- The lid over a servo motor's encoder, taken off for service.
- It closes a rear housing 54 x 55 with corners of R1.8. All heights count rearward from that joint face.
- The housing offers a bore of 45.4, 3.7 deep, and four M3 threads, 7 deep, at (±13.4, ±22.9) from the axis.
- Inside, a plastic guard ends in a rib 16 long and 1.2 wide that reaches 1.9 above the joint. The lid must stop it from rising more than 1 mm.
- Nothing may stand more than 8 above the joint.
- Dust must stay out, and the lid must come off without damage after years in place.
- Yearly need: 20,000.

This lid seals, centres itself and backs the guard. I make it as an A380 die casting, 5 mm thick, turned only on its joint side.

A 3.5 mm spigot fits the housing's bore with 0.03 mm of play. Its groove is 1.2 mm deep and squeezes a 1.5 mm O-ring by a fifth. The screws stand outside the bore, so their holes need no seal. Their heads sink 3 mm and clamp 2 mm of metal, and an M3 x 8 then has 6 mm of thread.

The inside is hollowed to leave a 2.4 mm roof. That puts the roof 2.6 mm above the joint and 0.7 mm from the guard's rib, so the guard cannot rise further.

An O-ring that has sat for years holds a lid fast. A notch 8 mm wide and 1.2 mm high at each side takes a screwdriver, and it ends short of the sealed bore.

The part in FreeCAD (millimetres):

```python
"""Encoder cover."""

import math
import FreeCAD as App
import Part
from FreeCAD import Vector

LENGTH = 154.5
FLANGE = 55
LEAD_IN = 0.5  # chamfer at the spigot's end
CAST_R = 0.8  # the hollow's corner has twice this radius, the notches' corners 1.5 times at the joint
M3_CLEAR, M3_SINK = 3.4, 6
HOUSING_L = 109.5
REAR_L = 40
REAR_W = 54
REAR_R = 1.8
SPIGOT_PLAY = 0.03
GROOVE_W = 2
GROOVE_DEEP = 1.2
MOUTH_D = 45.4
COVER_AT = HOUSING_L + REAR_L
COVER_T = LENGTH - COVER_AT
COVER_DRAFT = 2
COVER_EDGE_R = 0.8
COVER_SPIGOT_L, COVER_LAND, COVER_HOLLOW_D, COVER_WALL = 3.5, 0.6, 39, 2.4
COVER_X = 13.4
COVER_Y = 22.9
COVER_GRIP = 2
PRY_W, PRY_H, PRY_DEEP, PRY_DRAFT = 8, 1.2, 2.6, 10  # a notch at each side takes a screwdriver's blade


def slope(degrees):
    return math.tan(math.radians(degrees))


def corners(x, y):
    return [(x, y), (-x, y), (-x, -y), (x, -y)]


def rounded_rectangle(width, height, radius, centre):
    """A closed wire parallel to XY."""
    arcs = []
    for k, (x, y) in enumerate(corners(width / 2 - radius, height / 2 - radius)):
        arcs.append(Part.makeCircle(radius, centre + Vector(x, y, 0), Vector(0, 0, 1), 90 * k, 90 * (k + 1)))
    edges = []
    for k, arc in enumerate(arcs):
        edges.append(Part.makeLine(arcs[k - 1].Vertexes[-1].Point, arc.Vertexes[0].Point))
        edges.append(arc)
    return Part.Wire(edges)


def spigot(bore, length, land):
    """A spigot for that bore, from z = 0 downward, with an O-ring's groove behind the land."""
    r, floor = (bore - SPIGOT_PLAY) / 2, bore / 2 - GROOVE_DEEP
    points = [(0, -length), (r - LEAD_IN, -length), (r, LEAD_IN - length), (r, -land - GROOVE_W), (floor, -land - GROOVE_W), (floor, -land), (r, -land), (r, 0), (0, 0)]
    outline = Part.makePolygon([Vector(x, 0, z) for x, z in points + points[:1]])
    return Part.Face(outline).revolve(Vector(0, 0, 0), Vector(0, 0, 1), 360)


def cover_skin():
    less = COVER_T * slope(COVER_DRAFT)
    skin = Part.makeLoft([
        rounded_rectangle(REAR_W, FLANGE, REAR_R, Vector(0, 0, 0)),
        rounded_rectangle(REAR_W - 2 * less, FLANGE - 2 * less, REAR_R - less, Vector(0, 0, COVER_T)),
    ], True, True)
    return skin.makeFillet(COVER_EDGE_R, [e for e in skin.Edges if e.CenterOfMass.z > COVER_T - 0.01])


def cover_room():
    top, mouth = COVER_T - COVER_WALL, -COVER_SPIGOT_L - 1
    r = COVER_HOLLOW_D / 2
    room = Part.makeCone(r, r - (top - mouth) * slope(2 * COVER_DRAFT), top - mouth, Vector(0, 0, mouth))
    return room.makeFillet(2 * CAST_R, [e for e in room.Edges if e.CenterOfMass.z > top - 0.01])


def pry_notches():
    sections = []
    for z in (-1, PRY_H):
        less = z * slope(PRY_DRAFT)
        sections.append(rounded_rectangle(2 * (PRY_DEEP - less), PRY_W - 2 * less, 1.5 * CAST_R - less, Vector(REAR_W / 2, 0, z)))
    notch = Part.makeLoft(sections, True, True)
    return [notch, notch.mirror(Vector(0, 0, 0), Vector(1, 0, 0))]


cover = cover_skin().fuse(spigot(MOUTH_D, COVER_SPIGOT_L, COVER_LAND)).removeSplitter()
cover = cover.cut(cover_room())
for notch in pry_notches():
    cover = cover.cut(notch)
for x, y in corners(COVER_X, COVER_Y):
    cover = cover.cut(Part.makeCylinder(M3_CLEAR / 2, COVER_T, Vector(x, y, 0)))
    cover = cover.cut(Part.makeCylinder(M3_SINK / 2, COVER_T - COVER_GRIP, Vector(x, y, COVER_GRIP)))

result = cover.removeSplitter()
Part.show(result)
```
